We need the axle that joins a toy's throwing arm, outside the body, to the short tail that drives it inside.

Measure rearward from the front bearing's face. The bearings are 5.35 mm bores: one from 0 to 12.7 mm, and a blind one from 17.1 to 24.9 mm. The tail's hub sits between them, from 13.0 to 16.8 mm. In front, a leaf's hub fills −5.1 to −0.3 mm, and the arm has a blind bore from −11.1 to −5.1 mm. All three hubs have a 5.2 mm bore with one flat 2.0 mm from the axis, and must turn together. The swing is 40° once a second at most, with up to 25 N mm from the tail. It runs dry. We need 100 a year.

One plain rod carries everything. A 5 mm diameter leaves 0.35 mm in the bearings and 0.1 mm all round for glue in the hubs. Torsion at 25 N mm is about 16 × 25 / (π × 5³) = 1 MPa in a full round. The flat described below raises that to about 0.89 × 25 / 2.5³ = 1.4 MPa, so plastic is enough.

A single flat, 1.9 mm from the axis, runs the whole length. It sets arm, leaf and tail at the right angle to each other, and the axle can still be pushed in from the front through both bearings and the tail.

The length is 35 mm: it fills the arm's blind bore and ends 1 mm short of the rear bearing's bottom. The same flat is the face it is printed on. Lying down, in solid PLA with 0.12 mm layers, the axle has its layers lengthwise, so bending doesn't pull them apart. Both ends have 0.4 mm chamfers for entry.

CAD program (build123d, mm):

```python
"""Shoulder axle. Origin on its axis, in its front end, 11.1 mm in front of the front bearing's face; y runs rearward, and the flat is underneath.

axle_from and axle_to count from the toy's middle, 9.9 mm behind that face.
"""

from math import cos, radians, sin
from build123d import *

lead_in = 0.4
axle_d, axle_flat, axle_from, axle_to = 5, 1.9, -21, 14


def polar(r, angle, centre=(0, 0)):
    return centre[0] + r * cos(radians(angle)), centre[1] + r * sin(radians(angle))


def front(y):
    """A sketch plane seen from the front: x across, z up, extruding forward."""
    return Plane.XZ.offset(-y)


def flatted(d, flat, gap=0, rotation=0):
    """A round section with a keying flat underneath, larger all round by the gap."""
    with BuildSketch() as section:
        Circle(d / 2 + gap)
        with Locations(polar(flat + gap, rotation - 90)):
            Rectangle(2 * d, d, rotation, align=(Align.CENTER, Align.MAX), mode=Mode.SUBTRACT)
    return section.sketch


with BuildPart() as axle:
    with BuildSketch(front(0)):
        add(flatted(axle_d, axle_flat))
    extrude(amount=axle_from - axle_to)
    chamfer(axle.faces().filter_by(Axis.Y).edges(), lead_in)

result = axle.part
```
